- Bracket under the overhanging roof deck of a tall steel casing beside a boiler, outdoors on the coast.
- Datum: the outer face of the casing's side and the underside of the deck.
- The deck is 6 mm steel. It reaches 550 mm out from the side and is 1,328 mm wide. A sheet-steel hood stands on it, with its front wall along the deck's front edge; the bracket belongs under that edge.
- The casing's side is 3 mm sheet, with no post behind it at this place.
- Load: about 0.5 kN, half the weight of deck and hood there, spread along the overhang, and 1 kN at the tip when a fitter leans on the hood.
- Nothing limits the room below.
- One per boiler, 12 a year.

The weak point is the 3 mm sheet behind the bracket, not the bracket itself. The load's moment is 1.0 × 0.55 + 0.5 × 0.275 = 0.69 kN·m. The deck, to which the top is welded, takes the pull, and the foot pushes on the sheet. A depth of 140 mm keeps that push to 0.69 / 0.14 = 4.9 kN. An 80 mm section would push with 8.6 kN.

The sheet alone does not stand even 4.9 kN. Spread over a patch of 70 mm radius, 140 mm below the deck, that push bends it to about 3 × 4,900 × 1.3 / (2π × 3²) × ln(2 × 140 / 70) = 470 MPa, and mild steel yields at 235 MPa. So I ask the casing's designer for a rail behind the sheet, centred on the level of the bracket's underside: 80 × 80 × 6 mm square tube, 1,370 mm long, welded between the side's two corner posts and flush with their outer faces. The casing's wool, 100 mm thick, is cut out 80 mm deep to make room for it. The push bends that rail to only about 22 MPa. The bracket is welded on only when the rail is in. The model below has only the bracket, as the rail belongs to the casing.

I use square tube, 140 × 140 × 6 mm, in mild steel. Its flat top gives the deck a broad seat, and its four walls spread the push over the sheet. The stress in the tube is only about 5 MPa.

It is sawn from stock and painted. The inner end is square. The free end is cut 30° on the slant, so that the top runs the full 550 mm to the deck's edge and the underside stops 81 mm short. The open end then looks downward, and falling rain stays out.

The part in build123d (millimetres):

```python
"""Hood bearer. Carries the deck's overhang; its free end is cut back.

Z runs along the tube's axis, outward from the casing's side, and Y points up; the deck's underside lies at Y = 70.
"""

from math import cos, radians, sin
from build123d import *

HOOD_BEARER, BEARER_REACH, BEARER_CUT = (140, 140, 6), 510, 30


def ray(angle):
    return Vector(0, sin(radians(angle)), cos(radians(angle)))


def box_section(size, length):
    width, height, wall = size
    with BuildPart() as part:
        with BuildSketch():
            RectangleRounded(width, height, 2 * wall)
            RectangleRounded(width - 2 * wall, height - 2 * wall, wall, mode=Mode.SUBTRACT)
        extrude(amount=length)
    return part.part


with BuildPart() as part:
    add(box_section(HOOD_BEARER, BEARER_REACH + HOOD_BEARER[1]))
    split(bisect_by=Plane((0, 0, BEARER_REACH), z_dir=ray(-BEARER_CUT)), keep=Keep.BOTTOM)

result = part.part
```
